Users of a laboratory instrument work its ten keys with wet gloves, and this part is the face they touch: it keeps splashes of buffer and dilute ethanol off the switches and frames the display. It lies in a recess 0.25 mm deep, 130.6 mm wide at the top (y = 69.8) and 137.6 mm at the lower corners (y = -26.8), with a lower edge that bows to -30.3. Through the flat floor stand switch buttons 2.3 mm across, 0.5 mm high, with 0.2 mm of travel at 1.6 N, at (0, 0), (0, -20), (±10, 19.5), (±40, 1.5), (±40, -18.5) and (±57.5, -8.5), while the display shows through an 88 x 21 mm opening at (0, 45), behind a clear pane level with the floor; 500 a year.

Ten keys must move 0.2 mm under a closed, wipeable face. Polyester film does this without hinges: it bends many times without cracking and stands dilute ethanol. The keys are embossed, and the outline and window are routed.

The film is 0.254 mm thick, so it lies flush in its recess, and its outline is 0.3 mm smaller all round. Each key is a round pad, 14.5 mm across, raised 0.6 mm with a 45 degree rim. The rim lets a gloved finger find the key. The rise also leaves 0.1 mm between the film and the 0.5 mm high button, so no switch is held half pressed.

Keys stand at least 20 mm apart, which leaves 5.5 mm of flat film between pads for adhesive. The window is cut out at 87 x 20 mm, 0.5 mm inside the display's opening on every side, so the opening's edge is hidden.

The model, in FreeCAD:

```python
"""Overlay."""

import FreeCAD as App
import Part
from FreeCAD import Vector

PANEL_TOP, PANEL_BOTTOM, PANEL_BOW, PANEL_HALF = 69.5, -30, 3.5, (65, 68.5)
KEY = 14.5
KEY_RISE = 0.6
KEYS = {"left": (-10, 19.5), "right": (10, 19.5), "up": (0, 0), "down": (0, -20), "add": (-40, 1.5), "edit": (-57.5, -8.5),
        "delete": (-40, -18.5), "start": (40, 1.5), "stop": (57.5, -8.5), "pause": (40, -18.5)}
WINDOW, WINDOW_V = (87, 20), 45
FILM = 0.254


def panel(inset=0, lift=0):
    """Outline of the keypad."""
    (upper, lower), bottom = (half - inset for half in PANEL_HALF), PANEL_BOTTOM + inset + lift
    left, right = Vector(-lower, bottom + PANEL_BOW, 0), Vector(lower, bottom + PANEL_BOW, 0)
    bow = Part.Arc(left, Vector(0, bottom, 0), right).toShape()
    sides = Part.makePolygon([right, Vector(upper, PANEL_TOP - inset, 0), Vector(-upper, PANEL_TOP - inset, 0), left])
    return Part.Face(Part.Wire([bow] + sides.Edges))


def round_corners(plate, radius):
    upright = [e for e in plate.Edges if e.BoundBox.ZLength > FILM / 2]
    return plate.makeFillet(radius, upright)


def key_pads():
    return Part.makeCompound([Part.makeCone(KEY / 2, KEY / 2 - KEY_RISE, KEY_RISE, Vector(x, y, 0))
                              for x, y in KEYS.values()])


film = round_corners(panel().extrude(Vector(0, 0, -FILM)), 2.5)
film = film.fuse(key_pads()).removeSplitter()  # embossed
film = film.cut(key_pads().translated(Vector(0, 0, -FILM)))
window = Part.makeBox(*WINDOW, FILM, Vector(-WINDOW[0] / 2, WINDOW_V - WINDOW[1] / 2, -FILM))
film = film.cut(round_corners(window, 1))

result = film.removeSplitter()
Part.show(result)
```
